A welding robot's stand sits in the middle of a floor frame, and a pair of these members carries its load out to the frame's long sides; we need 240 a year. Measured from the stand's axis, the steel pad under the stand reaches 230 mm to each side and 240 mm fore and aft, with its underside 150 mm above the floor. It has 20 mm threaded holes 150 mm to each side, which must stay open below, and lifting pockets begin at 370 mm. The long sides have flat inner faces 1,300 mm apart and 150 mm high. Robot, stand and pad weigh about 360 kg, and an emergency stop adds 3 kN m in any direction. The frame is welded, painted and used indoors.

The load has to cross 1,300 mm between the long sides, and the pad and the floor fix the height at 150 mm. A bought box section, 100 x 150 mm with 5 mm walls in S235, only needs sawing to length and welding in.

I set the two beams 210 mm either side of the axis. Each then covers 160 to 260 mm: just outside the threaded holes, and with the pad's edge at 230 mm landing on the flat of the top wall, where it can be welded.

A 3 kN m stop puts 3 / 0.42 = 7.1 kN on one beam. As a free span, with its share of the weight, it sees about 30 MPa. The beam also lies on the floor, which supports the side that is pressed down. The ends are cut square and butt against the flat inner faces, so the beam needs no holes or notches.

CAD program (FreeCAD, mm):

```python
"""Pedestal beam, lying along y with z up. The origin is its own centre, 210 mm to one side of the stand's axis and 75 mm above the floor."""

import FreeCAD as App
import Part
from FreeCAD import Vector

FRAME_H = 150
DECK_Y = 750
LONG_W = 100
INNER_Y = DECK_Y - LONG_W
CROSS_W = 100
CROSS_WALL = 5
CROSS_R = 10


def rounded_bar(width, height, radius):
    bar = Part.makeBox(width, 2 * INNER_Y, height, Vector(-width / 2, -INNER_Y, -height / 2))
    long_edges = [e for e in bar.Edges if abs(e.Length - 2 * INNER_Y) < 1e-6]
    return bar.makeFillet(radius, long_edges)


def box_section(width, height, wall, radius):
    outer = rounded_bar(width, height, radius)
    inner = rounded_bar(width - 2 * wall, height - 2 * wall, radius - wall)
    return outer.cut(inner)


beam = box_section(CROSS_W, FRAME_H, CROSS_WALL, CROSS_R)

result = beam
Part.show(result)
```
